- Guides a 5 kg steel weight plate on its rod and keeps it from striking the plate above.
- Rod: 20 mm, chromed.
- The plate has a 25 mm hole, with a flat recess 50 mm across and 1 mm deep around it on top.
- The next plate rests on this part, 1.5 mm above the plate's own top face.
- Two share the load at each level. At worst the whole 107 kg stack is let go from 380 mm.
- Hole spacing varies a little from plate to plate, and nothing may bind.
- No lubrication; quiet.
- Forty to a machine, 12,000 a year.

Twelve thousand a year pays for a simple injection mould, and HDPE slides dry on chrome and lands softly. The flange does the hard work. At 48 mm across it nearly fills the recess and bears on π(24² − 12.5²) = 1,319 mm². I estimate 27 MPa on the lowest pair when the full stack is dropped, to be confirmed by drop tests. A flange of 40 mm would have under 60 % of that area.

The flange is 2.5 mm thick: 1 mm in the recess and 1.5 mm of gap above it. A spigot 24.5 mm across and 4 mm long centres the bush. It is loose in the plate by 0.25 mm a side and on the rod by 0.4 mm, so the bush floats and takes up errors in hole spacing.

The walls are of similar thickness, 1.85 and 2.5 mm, and the bore widens slightly toward the flange to release the core.

CAD program (CadQuery, mm):

```python
"""Plate bush."""

import cadquery as cq

SLIP = 0.5
WEIGHT_GAP = 1.5
SPOT_FACE = (50, 1)  # under each bush, cut to height from the plate's underside: the pitch is free of the bar's tolerance
ROD_D = 20
BUSH_SEAT = 25

bore, r, flange, high = ROD_D / 2 + 0.4, (BUSH_SEAT - SLIP) / 2, SPOT_FACE[0] / 2 - 1, WEIGHT_GAP + SPOT_FACE[1]

result = (
    cq.Workplane("XZ")
    .moveTo(bore, -4)
    .lineTo(r - 0.6, -4)
    .lineTo(r, -3)
    .lineTo(r, -0.4)
    .tangentArcPoint((r + 0.4, 0), relative=False)
    .lineTo(flange, 0)
    .lineTo(flange, high)
    .lineTo(bore + 0.2, high)
    .close()
    .revolve(360, (0, 0, 0), (0, 1, 0))
)
```
